Design the floor that carries two battery packs and a power board on the left of a drone's cargo bay. Datum: mid-length (x, toward the tail), aircraft centreline (y, outward) and the floor's underside (z), in mm.

- It is riveted to a wall at y 201.5 (x ±60 and ±180, z 9) and to end walls at x ±201 (y 268 and 335, z 9), with 3 mm rivets.
- Packs: 64 wide, 90 high, 195 to 207 long, 2.1 kg each, side by side about x 22, y 281. They lie on a 2 mm foam mat, 190 × 119, glued to the floor. Two 20 mm straps, 110 apart, hold them. End stops take two screws each, 80 apart.
- Board: clinched M3 standoffs, 66 × 130 apart, about x −129, y 281.
- A receiver's M12 neck passes at x 152, y 338.
- A 25 mm rail runs at y 400, z 52, with fittings at x 0 (52 long) and ±185 (32 long). Their undersides are at z 36.
- Load: 3 g, so 124 N from the packs.
- Cables are tied along the outer side. 60 a year.

Two packs at 3 g press on the floor with 124 N, and eight rivets share this at about 15 N each on average. Thin sheet is enough if its edges are stiff, so I use 1 mm 5052-H32, laser cut and bent on the brake.

Lips 14 mm high turn up against the bay wall and both end walls, and take the rivets. The outer edge turns up by 54° toward the rail. That stiffens the long free side and gives the cables a wall to be tied to. Three notches keep it clear of the rail's fittings.

Four slots of 25 × 3 mm pass the straps. The stops' screw slots allow 6 mm of travel each, which covers packs from 195 to 207 mm. Five slots of 100 × 22 mm under the packs save mass. The standoffs get 4.2 mm holes, and the receiver one of 12.3.

CAD program (build123d, mm):

```python
"""Left tray. Outward is -y here; the solid's x and z are as in the brief."""

import math
from build123d import *

CROSS_X = 185  # the rail's fittings toward both ends of the tray
M3_CLEAR = 3.4
RIVET_HOLE = 3.1
CLINCH_HOLE = 4.2
BLOCK = 32
SLEEVE_HALF = 26
SHEET, PLATE_T, BEND_K = 1, 1.5, 0.38
BULKHEAD_X = CROSS_X + BLOCK / 2
SIDE_Y = 200
TRAY_Z = 198
TRAY_EDGE_Y = 358
TRAY_SLOPE = 54
TRAY_WALL = 47
LIP = 14
LIP_RIVET_Z = TRAY_Z + 9
SIDE_RIVETS_X = (-180, -60, 60, 180)
END_RIVETS_Y = (268, 335)
PACK = (200, 64, 90)
PACK_X = 22
PACK_PITCH = 65
POD_Y = 281
STRAP_W = 20
STRAP_PITCH = 110
STOP_W = 8
STOP_SCREW_PITCH = 80
STOP_TRAVEL = 6
POWER_X = -129
POWER_HOLES = (66, 130)
RECEIVER_AT = (152, -338)
PANEL_HOLE = 12.3
UP = (0, 0, 1)
SIDES = (-1, 1)


def holes(points, d):
    with BuildSketch() as circles:
        with Locations(*points):
            Circle(d / 2)
    return circles.sketch


def allowance(angle, t):
    """The flat length of a bend whose inner radius is one thickness."""
    return math.radians(abs(angle)) * t * (1 + BEND_K)


def folded(blank, t, folds):
    """The blank, bent along each (start, end, angle), up if the angle is positive; the flange lies to the right of its line."""
    frames = [(Plane((Vector(a) + Vector(b)) / 2, x_dir=Vector(b) - Vector(a)), math.dist(a, b), angle) for a, b, angle in folds]
    with BuildSketch() as flats:
        add(blank)
        for frame, span, angle in frames:
            with Locations(frame):
                Rectangle(span, allowance(angle, t), mode=Mode.SUBTRACT)
    *flanges, base = flats.faces().sort_by(SortBy.AREA)
    with BuildPart() as sheet:
        extrude(base, amount=t, dir=UP)
        for frame, span, angle in frames:
            flat = allowance(angle, t)
            axis = Axis(frame.from_local_coords((0, flat / 2, 2 * t if angle > 0 else -t)), frame.x_dir * -angle)
            edge = Plane(frame.from_local_coords((0, flat / 2, t / 2)), frame.x_dir, -frame.y_dir)
            revolve(Face.make_rect(span, t, edge), axis, abs(angle))
            flange = min(flanges, key=lambda f: f.distance_to(frame.origin))
            add(Solid.extrude(flange, (0, 0, t)).translate(frame.y_dir * flat).rotate(axis, abs(angle)))
    return sheet.part


def bend_line(face, t):
    """Where in the flat a square bend lies whose flange has its outer face there."""
    return face - 2 * t + allowance(90, t) / 2


def up_flange(face, height, t):
    """Where in the flat a point of that flange lies, at a height over the sheet's underside."""
    return face + height - 4 * t + allowance(90, t)


TRAY_IN_Y, TRAY_HALF = SIDE_Y + PLATE_T, BULKHEAD_X - 2 * SHEET
END_LIP_Y = (250, 350)
STRAP_SPAN = PACK_PITCH + PACK[1]


def tray_folds(side):
    inner, end = -bend_line(-TRAY_IN_Y, SHEET), bend_line(BULKHEAD_X, SHEET)
    folds = [((-TRAY_HALF, inner), (TRAY_HALF, inner), 90), ((TRAY_HALF, TRAY_EDGE_Y), (-TRAY_HALF, TRAY_EDGE_Y), TRAY_SLOPE),
             ((end, END_LIP_Y[0]), (end, END_LIP_Y[1]), 90), ((-end, END_LIP_Y[1]), (-end, END_LIP_Y[0]), 90)]
    return [(*[(x, side * y) for x, y in (a, b)][::side], angle) for a, b, angle in folds]


def tray_blank(side):
    inner, outer = -up_flange(-TRAY_IN_Y, LIP, SHEET), TRAY_EDGE_Y + TRAY_WALL
    rivet = LIP_RIVET_Z - TRAY_Z
    with BuildSketch() as blank:
        with Locations((0, side * (inner + outer) / 2)):
            RectangleRounded(2 * TRAY_HALF, outer - inner, 2)
        with Locations((0, side * sum(END_LIP_Y) / 2)):
            RectangleRounded(2 * up_flange(BULKHEAD_X, LIP, SHEET), END_LIP_Y[1] - END_LIP_Y[0], 2)
        with Locations((0, side * outer)), GridLocations(CROSS_X + 10, 0, 3, 1):  # round the rail's fittings
            RectangleRounded(2 * SLEEVE_HALF + 4, 22, 3, mode=Mode.SUBTRACT)
        add(holes([(x, -side * up_flange(-TRAY_IN_Y, rivet, SHEET)) for x in SIDE_RIVETS_X], RIVET_HOLE), mode=Mode.SUBTRACT)
        add(holes([(s * up_flange(BULKHEAD_X, rivet, SHEET), side * y) for s in SIDES for y in END_RIVETS_Y], RIVET_HOLE), mode=Mode.SUBTRACT)
        with Locations((PACK_X, side * POD_Y)):
            with GridLocations(STRAP_PITCH, STRAP_SPAN + 3, 2, 2):
                SlotOverall(STRAP_W + 5, 3, mode=Mode.SUBTRACT)
            with Locations(*[(x, 0) for x in (-80, -29, 0, 29, 80)]):  # lightening, closed by the mat
                SlotOverall(100, 22, rotation=90, mode=Mode.SUBTRACT)
            with GridLocations(PACK[0] + STOP_W + 1, STOP_SCREW_PITCH, 2, 2):  # the stops take packs 195 to 207 long
                SlotCenterToCenter(STOP_TRAVEL, M3_CLEAR, mode=Mode.SUBTRACT)
        with Locations((POWER_X, side * POD_Y)), GridLocations(*POWER_HOLES, 2, 2):
            Circle(CLINCH_HOLE / 2, mode=Mode.SUBTRACT)
        if side < 0:
            add(holes([RECEIVER_AT], PANEL_HOLE), mode=Mode.SUBTRACT)
    return blank.sketch


with BuildPart() as tray:
    add(folded(tray_blank(-1), SHEET, tray_folds(-1)))

result = tray.part
```
